The two belts that drive a leg's screw need a cover that lets a technician see both and holds a clip for two 10 mm motor cables at its outer end. Measured from the screw axis, with y toward the motor axis at 140.5 mm, and down from the motor flange's lower face, the motor pulley reaches 35 mm down, the belts pass within 49 mm of the screw axis, motor screws stick out 1.4 mm within 64 mm of the motor axis, and a Ø125 barrel surrounds the screw, with a Ø127 sleeve round it from 41 mm down, which can be slid down; the flange has M5 threads at (±63, 38), (±65.5, 58), (±68, 78) and, on Ø153 round the motor axis, 12° behind and 28° and 72° ahead of its cross line on both sides, with two 10 mm dowels 60° ahead. It must come off sideways with the leg in place, and 180 are needed a year.

With 180 a year and a deep, simple pocket, I mill the case from aluminium plate.

It is 41 mm deep: a 36 mm pocket, 1 mm clear of the pulley, and a 5 mm floor. The pocket's sides are tangent to R50.5 about the screw axis, 1.5 mm outside the belts, and to R68 about the motor axis, clear of the screw ends.

The outer wall is laid out the same way on R65 and R85, which leaves room for twelve 5.5 mm screw holes. At the dowels R85 would leave only 3.5 mm of metal, so they get R12 bosses.

The case stops 10 mm in front of the screw axis and is cut to R63 round the barrel. The sleeve below stands 0.5 mm proud of that cut, so it is slid down first, by the 36 mm that the case must drop. The case then drops clear of the pulley and pulls away sideways.

The outer end is flat, 222 mm out, with an M5 thread through 13.5 mm of wall for the cable clip. An M8 hole in each side, closed by a plug, lets a lamp show both belts.

CAD program (CadQuery, mm):

```python
"""Belt case. The origin is on the screw axis, 216 below the motor flange's lower face; z points up, toward the flange."""

import math
import cadquery as cq

CLEAR = {5: 5.5, 6: 6.6, 8: 9, 10: 11, 16: 18}  # ISO 273 medium, but 0.5 wider for M16


def sin(angle):
    return math.sin(math.radians(angle))


def cos(angle):
    return math.cos(math.radians(angle))


def bolt_circle(d, angles, y=0):
    return [(d / 2 * cos(a), y + d / 2 * sin(a)) for a in angles]


def both_sides(points):
    return points + [(-x, y) for x, y in reversed(points) if x]


CASE_Z = 175
CASE_FLOOR = 180
FLANGE_Z = 216
TUBE_D = 125
MOTOR_Y = 140.5
CASE_R, CASE_NOSE_R, CASE_NOSE = 65, 85, 222
CASE_TAIL, CASE_NOTCH_D = 10, TUBE_D + 1  # the case ends against the barrel, and comes off sideways
POCKET_R, POCKET_NOSE_R = 50.5, 68
CASE_RIM_D, CASE_BOSS_R = 153, 12
CASE_SCREWS = both_sides([(63, 38), (65.5, 58), (68, 78)] + bolt_circle(CASE_RIM_D, (-12, 28, 72), MOTOR_Y))
CASE_DOWELS = bolt_circle(CASE_RIM_D, (60, 120), MOTOR_Y)
SIGHT_RUN, SIGHT_Z = 57, 202  # behind this plug on each side, a lamp shows both belts
DOWEL_D = 10
DOWEL_SLIP = DOWEL_D + 0.03
CLAMP_Z = 201


def pear(r, other_r, y, z):
    """Two circles, at the origin and at y, with their tangents."""
    lean = math.degrees(math.asin((r - other_r) / y))
    a, b = (r * cos(lean), r * sin(lean)), (other_r * cos(lean), y + other_r * sin(lean))
    return (
        cq.Workplane("XY", origin=(0, 0, z))
        .moveTo(*a)
        .lineTo(*b)
        .threePointArc((0, y + other_r), (-b[0], b[1]))
        .lineTo(-a[0], a[1])
        .threePointArc((0, -r), a)
        .close()
    )


def radial(angle, z, r=TUBE_D / 2):
    """A place on a round wall: z points out of it, y along the leg."""
    return cq.Plane((r * cos(angle), r * sin(angle), z), (-sin(angle), cos(angle), 0), (cos(angle), sin(angle), 0))


def holes(plane, points, d, depth):
    return cq.Workplane(plane).pushPoints(points).circle(d / 2).extrude(-depth)


CASE_H = FLANGE_Z - CASE_Z
TOP = cq.Plane((0, 0, FLANGE_Z), (1, 0, 0), (0, 0, 1))
NOSE_PLACE = radial(90, CLAMP_Z, CASE_NOSE)
CASE_LEAN = math.degrees(math.asin((CASE_NOSE_R - CASE_R) / MOTOR_Y))

bosses = cq.Workplane("XY", origin=(0, 0, CASE_Z)).pushPoints(
    [(x, y + MOTOR_Y) for x, y in bolt_circle(CASE_RIM_D, (60, 120))]
).circle(CASE_BOSS_R).extrude(CASE_H)
nose_cut = cq.Workplane("XY").box(CASE_NOSE_R, CASE_NOSE_R, CASE_H, centered=(True, False, False))
tail_cut = cq.Workplane("XY").box(2 * CASE_NOSE_R, CASE_NOSE_R, CASE_H, centered=(True, False, False))

case = (
    pear(CASE_R, CASE_NOSE_R, MOTOR_Y, CASE_Z)
    .extrude(CASE_H)
    .union(bosses)
    .edges("|Z")
    .filter(lambda e: e.Center().y > MOTOR_Y)  # where the bosses leave the nose
    .fillet(CASE_BOSS_R)
    .cut(nose_cut.translate((0, CASE_NOSE, CASE_Z)))
    .cut(tail_cut.translate((0, CASE_TAIL - CASE_NOSE_R, CASE_Z)))
    .cut(pear(POCKET_R, POCKET_NOSE_R, MOTOR_Y, CASE_FLOOR).extrude(FLANGE_Z - CASE_FLOOR))
    .cut(holes(TOP, [(0, 0)], CASE_NOTCH_D, CASE_H))
    .cut(holes(TOP, CASE_SCREWS, CLEAR[5], CASE_H))
    .cut(holes(TOP, CASE_DOWELS, DOWEL_SLIP, CASE_H))
    .cut(holes(NOSE_PLACE, [(0, 0)], 5, POCKET_NOSE_R))
)
for side in (1, -1):
    sight_place = radial(90 - side * (90 + CASE_LEAN), SIGHT_Z, CASE_R)
    case = case.cut(holes(sight_place, [(side * SIGHT_RUN, 0)], 8, POCKET_R))

result = case
```
